This piece holds a stepper motor in line with a ball screw, and comes off the machine together with the motor.

Measure from the motor's axis and its mounting face.

1. The motor is 86 mm square, with a 73 mm pilot and a 10 mm flange. Its four M6 x 20 screws lie on a 69.6 mm square and enter from the motor's side.
2. The machine's seat lies 45 mm below the axis. It has two M8 threads, 48 mm to each side and 10 mm in front of the motor's face.
3. A 40 mm coupling reaches to 10 mm in front of that face. A key must reach its clamping screw from above, 16 mm in front of the face.
4. The room is 130 mm wide, and a carriage passes 60 mm above the axis. At the level mount, one of its guide blocks also passes 60 mm to one side of the axis, from 34.6 mm above it upward.
5. Motor torque peaks at 8 Nm; the heavier motor weighs 5 kg. One mount stands level, the other upright.
6. 240 are needed a year.

Alignment matters more here than strength: 8 Nm across screws 96 mm apart is only 83 N. A block of 6061, 20 mm thick, is stiff enough and is milled from plate in small batches.

The 73 mm bore runs right through. It centres the motor and lets the coupling reach inside. A 44 mm gap opens the bore upward, 2 mm wider than the coupling on each side, so the key can reach its screw with everything in place.

M6 threads go through the full 20 mm, and the motor's screws fill 10 mm of them.

The block is 116 mm wide and rises 43 mm above the axis, level with the motor. The guide block passes its side with 2 mm to spare, so it must not grow wider there. Two long M8 screws pass down through its sides. Their heads lie in 13 mm deep counterbores, clear of the carriage and easy to reach when the motor has to come off. Between bore and seat, 8.5 mm of metal remains.

CAD program (build123d, mm):

```python
"""Motor mount. Its bore is the pilot of a NEMA 34 motor, and is open above for a key to reach the coupling's screw."""

import math
from dataclasses import dataclass, replace
from build123d import *

PX = Vector(1, 0, 0)
PY = Vector(0, 1, 0)
UP = Vector(0, 0, 1)
ADD, CUT = Mode.ADD, Mode.SUBTRACT
PITCH = {3: 0.5, 4: 0.7, 5: 0.8, 6: 1, 8: 1.25, 10: 1.5, 12: 1.75, 16: 2}
TAP_DRILL = {3: 2.5, 4: 3.3, 5: 4.2, 6: 5, 8: 6.8, 10: 8.5, 12: 10.2, 16: 14}
CLEARANCE = {3: 3.4, 4: 4.5, 5: 5.5, 6: 6.6, 8: 9, 10: 11, 12: 13.5}
COUNTERBORE = {4: 8, 5: 10, 6: 11, 8: 15, 12: 20}
LEAD_IN = 0.5


def spread(half):
    return -half, half


def grid(us, vs):
    return [(u, v) for u in us for v in vs]


def ring(diameter, *angles):
    return [(diameter / 2 * math.cos(math.radians(a)), diameter / 2 * math.sin(math.radians(a))) for a in angles]


def frame(origin, z, x=None):
    """A place whose z points along a direction."""
    return Plane(origin, x_dir=x or (PY if abs(Vector(z).X) > 0.9 else PX), z_dir=z).location


def point(place, *xyz):
    return (place * Pos(*xyz)).position


def heading(place, way=UP):
    return point(place, *way) - place.position


@dataclass(frozen=True, eq=False)
class Bolts:
    """Like screws. Each spot lies on the face that holds the thread, with z toward the head; grip is what they clamp."""
    body: str
    d: int
    length: int
    grip: float
    spots: tuple
    button: bool = False

    @property
    def name(self):
        return f"{'Button' if self.button else 'Cap'} screw M{self.d}x{self.length}"

    def moved(self, *places):
        return replace(self, spots=tuple(place * spot for place in places for spot in self.spots))

    def within(self, place):
        return self.moved(place.inverse())


def pattern(d, length, grip, way, points, button=False):
    return Bolts("", d, length, grip, tuple(frame(p, way) for p in points), button)


@dataclass(frozen=True)
class Drive:
    """A ball screw with its supports. z runs along it toward the motor, from the fixed support's inner face; y points to the carriage."""
    d: float
    lead: float
    journal: float
    stub: float
    bearing: tuple  # outside, width
    wall: float  # behind the fixed bearings
    height: float  # axis above the seat
    crown: float  # support above the axis
    waist: float  # half width of the support's body
    ear: tuple  # half width, height, screw's offset, screw, its length
    floating: float  # thickness of the floating support
    cap: tuple  # thickness, opening, screw's offset, screw, its length
    locknut: tuple  # outside, width
    coupling: tuple  # outside, length, where it begins
    motor_at: float
    nut: tuple  # body, length, flange, its thickness, across flats, bolt circle, screw, its length
    housing: tuple  # half width, below the axis, up to the carriage, length
    housing_holes: tuple  # across, along, screw, its length, grip
    feed: tuple  # across, along: the oil hole through the housing into the nut

    @property
    def feed_hole(self):
        return frame((self.feed[0], self.housing[2], self.feed[1]), PY)

    @property
    def fixed(self):
        return self.wall + 2 * self.bearing[1]

    def foot_bolts(self, *zs):
        _, high, offset, d, length = self.ear
        return pattern(d, length, high, PY, [(x, -self.height, z) for x, z in grid(spread(offset), zs)])

    @property
    def fixed_bolts(self):
        return self.foot_bolts(self.fixed / 4, self.fixed * 3 / 4)

    @property
    def floating_bolts(self):
        return self.foot_bolts(self.floating / 2)

    @property
    def cap_bolts(self):
        thick, _, offset, d, length = self.cap
        return pattern(d, length, thick, UP, [(x, y, self.fixed) for x, y in grid(spread(offset), spread(offset))])

    @property
    def nut_bolts(self):
        return pattern(*self.nut[6:], self.nut[3], UP, [(x, y, self.housing[3] / 2) for x, y in ring(self.nut[5], -45, 0, 45, 135, 180, 225)])

    @property
    def housing_bolts(self):
        across, along, d, length, grip = self.housing_holes
        return pattern(d, length, grip, PY, [(x, self.housing[2], z) for x, z in grid(spread(across), spread(along))])


DRIVE_25 = Drive(25, 10, 20, 15, (42, 12), 11, 45, 29, 30, (52, 40, 43, 8, 55), 22, (8, 36, 21, 5, 16), (32, 11), (40, 50, 56), 116,
                 (40, 85, 62, 15, 48, 51, 6, 25), (40, 26, 60, 50), (28, 14, 8, 25, 12), (0, -21))


@dataclass(frozen=True)
class Motor:
    """Closed-loop stepper. Its face lies at z = 0, the shaft points to -z."""
    square: float
    length: float
    flange: float
    pilot: float
    holes: float
    shaft: tuple
    bolt: tuple
    brake: float = 0
    encoder: float = 22

    @property
    def bolts(self):
        return pattern(*self.bolt, self.flange, UP, [(x, y, 0) for x, y in grid(spread(self.holes / 2), spread(self.holes / 2))])

    @property
    def socket(self):
        return self.square / 2 + 6, self.length + self.brake + self.encoder / 2


MOTOR_86 = Motor(86, 80, 10, 73, 69.6, (14, 32), (6, 20))  # NEMA 34
MOUNT_HALF, MOUNT_TOP, MOUNT_T, MOUNT_GAP = 58, 43, 20, 44
MOUNT_BOLTS = pattern(8, 90, 75, PY, [(x, -DRIVE_25.height, DRIVE_25.motor_at - MOUNT_T / 2) for x in spread(48)])
LOW = (Align.CENTER, Align.CENTER, Align.MIN)


def across(axis, at):
    """The sketch plane square to an axis, and the way along it: X is drawn in y, z; Y in x, z; Z in x, y."""
    return {"X": (Plane.YZ.offset(at), PX), "Y": (Plane.XZ.offset(-at), PY), "Z": (Plane.XY.offset(at), UP)}[axis]


def outline(corners):
    """A sketch through corners (u, v) or (u, v, radius)."""
    with BuildSketch() as sketch:
        Polygon(*[c[:2] for c in corners], align=None)
        for u, v, radius in (c for c in corners if len(c) == 3):
            fillet(sketch.vertices().sort_by_distance((u, v, 0))[0], radius)
    return sketch.sketch


def oblong(us, vs, radius=0):
    return [(us[i], vs[j], radius) if radius else (us[i], vs[j]) for i, j in ((0, 0), (1, 0), (1, 1), (0, 1))]


def prism(axis, span, corners, mode=ADD):
    plane, way = across(axis, min(span))
    extrude(plane * outline(corners), abs(span[1] - span[0]), dir=way, mode=mode)


def block(xs, ys, zs, mode=ADD, radius=0):
    prism("Z", zs, oblong(xs, ys, radius), mode)


def rods(places, d, span, mode=ADD):
    """Cylinders along the z of each place."""
    with Locations(*[place * Pos(0, 0, min(span)) for place in places]):
        Cylinder(d / 2, abs(span[1] - span[0]), align=LOW, mode=mode)


def turned(section, mode=ADD, at=Pos()):
    """Revolves an outline of (radius, z) about the z of a place."""
    revolve(at * (Plane.XZ * outline(section)), Axis(at.position, heading(at)), mode=mode)


def seat(d, top, bottom, at=Pos()):
    """A bored seat with a lead-in at its top."""
    r, inward = d / 2, math.copysign(LEAD_IN, bottom - top)
    turned([(0, top), (r + LEAD_IN, top), (r, top + inward), (r, bottom), (0, bottom)], CUT, at)


def thread_depth(bolts):
    return math.ceil(bolts.length - bolts.grip + 1.5 * PITCH[bolts.d])


def tap(origin, *patterns, through=0):
    """Tapped holes for these screws, in a piece that stands at origin: blind, or through a wall of that thickness."""
    for bolts in patterns:
        places, depth = bolts.within(origin).spots, through or thread_depth(bolts)
        rods(places, bolts.d, (-depth, 0), CUT)
        if not through:
            rods(places, TAP_DRILL[bolts.d], (-depth - math.ceil(2 * PITCH[bolts.d]), -depth), CUT)


def clear(origin, *patterns, sunk=0):
    """Clearance holes for these screws; sunk counterbores them up to that height above the joint."""
    for bolts in patterns:
        places = bolts.within(origin).spots
        rods(places, CLEARANCE[bolts.d], (0, bolts.grip), CUT)
        if sunk:
            rods(places, COUNTERBORE[bolts.d], (bolts.grip, sunk), CUT)


origin = Pos(0, 0, DRIVE_25.motor_at)
with BuildPart() as mount:
    block(spread(MOUNT_HALF), (-DRIVE_25.height, MOUNT_TOP), (-MOUNT_T, 0), radius=2)
    seat(MOTOR_86.pilot, 0, -MOUNT_T)
    block(spread(MOUNT_GAP / 2), (0, MOUNT_TOP), (-MOUNT_T, 0), CUT)
    clear(origin, MOUNT_BOLTS, sunk=DRIVE_25.height + MOUNT_TOP)
    tap(Pos(), MOTOR_86.bolts, through=MOUNT_T)

result = mount.part
```
